Where a solenoid's coil leads pass out through its steel shell, they need an insulating guide that also houses the joints between winding wire and cable. From the front end of the coil's bobbin, which lies 3 mm ahead of the winding, the way out is a notch 10 mm wide between 79.9 and 87.9 mm, starting with a round end centred 19.6 mm from the axis and running out through the shell, whose radii are 25.6 and 28.6 mm. A steel plate closes the rear. Two wire ends rise along the axis at radius 19.6 mm, 3.2 mm apart, and continue outward as two 3 mm cables, centred 83.9 mm from the front. The taped coil has a radius of 24 mm. The circuit carries 250 V pulses and is shaken at every kick. Fifty a year are needed.

A bent passage inside a block about 8 mm thick is awkward to machine but simple to print, so this is PA12 from nylon powder.

The outside follows the notch with 0.3 mm of play in width and 0.2 mm in thickness. Inside, a well takes the two rising wire ends, then turns into a channel 6.4 × 3.2 mm, just enough for the two cables side by side. The joints lie in this corner and are potted there.

The channel keeps 1.65 mm of nylon at each side and 2.3 mm in front and behind, so no cable touches the slot's steel edges. The guide stands 5 mm out of the shell.

A tab 1.1 mm thick reaches 5 mm forward between coil and shell. With it hooked under the steel, a pull on the cables can't draw the guide out. No screw is needed.

The part in build123d (millimetres):

```python
"""Lead guide."""

from build123d import *

Z = Vector(0, 0, 1)
CUT = Mode.SUBTRACT
COIL_L = 88
SHELL_D = 57.15
BOBBIN_L = COIL_L - 0.1
BOBBIN_CHEEKS = (3, 8)
WINDING_D, WINDING_END, WRAP = 47, BOBBIN_L - BOBBIN_CHEEKS[1], 0.5
LEAD_Z = WINDING_END + 4
LEAD_R = 19.6
LEAD_PITCH = 3.2
LEAD_SLOT = 10


def block(x0, x1, y0, y1, z0, z1, mode=Mode.ADD):
    with Locations(((x0 + x1) / 2, (y0 + y1) / 2, (z0 + z1) / 2)):
        Box(abs(x1 - x0), abs(y1 - y0), abs(z1 - z0), mode=mode)


def boss(start, along, d, length, mode=Mode.ADD):
    with Locations(Plane(start, z_dir=along)):
        Cylinder(d / 2, length, align=(Align.CENTER, Align.CENTER, Align.MIN), mode=mode)


def lead_notch(width, start, depth, mode):
    """From a round inner end out through the shell."""
    boss((LEAD_R, 0, start), Z, width, depth, mode)
    block(LEAD_R, SHELL_D / 2 + 5, -width / 2, width / 2, start, start + depth, mode)


wrap = WINDING_D / 2 + WRAP
with BuildPart() as guide:
    lead_notch(LEAD_SLOT - 0.3, WINDING_END + 0.1, BOBBIN_CHEEKS[1] - 0.2, Mode.ADD)
    block(wrap + 0.2, wrap + 1.3, -2.5, 2.5, WINDING_END - 5, WINDING_END + 1)  # a tab under the shell keeps it in
    block(LEAD_R - 1.5, SHELL_D, -LEAD_PITCH, LEAD_PITCH, LEAD_Z - LEAD_PITCH / 2, LEAD_Z + LEAD_PITCH / 2, CUT)
    block(LEAD_R - 1.5, LEAD_R + 3, -LEAD_PITCH, LEAD_PITCH, WINDING_END, LEAD_Z, CUT)

result = guide.part
```
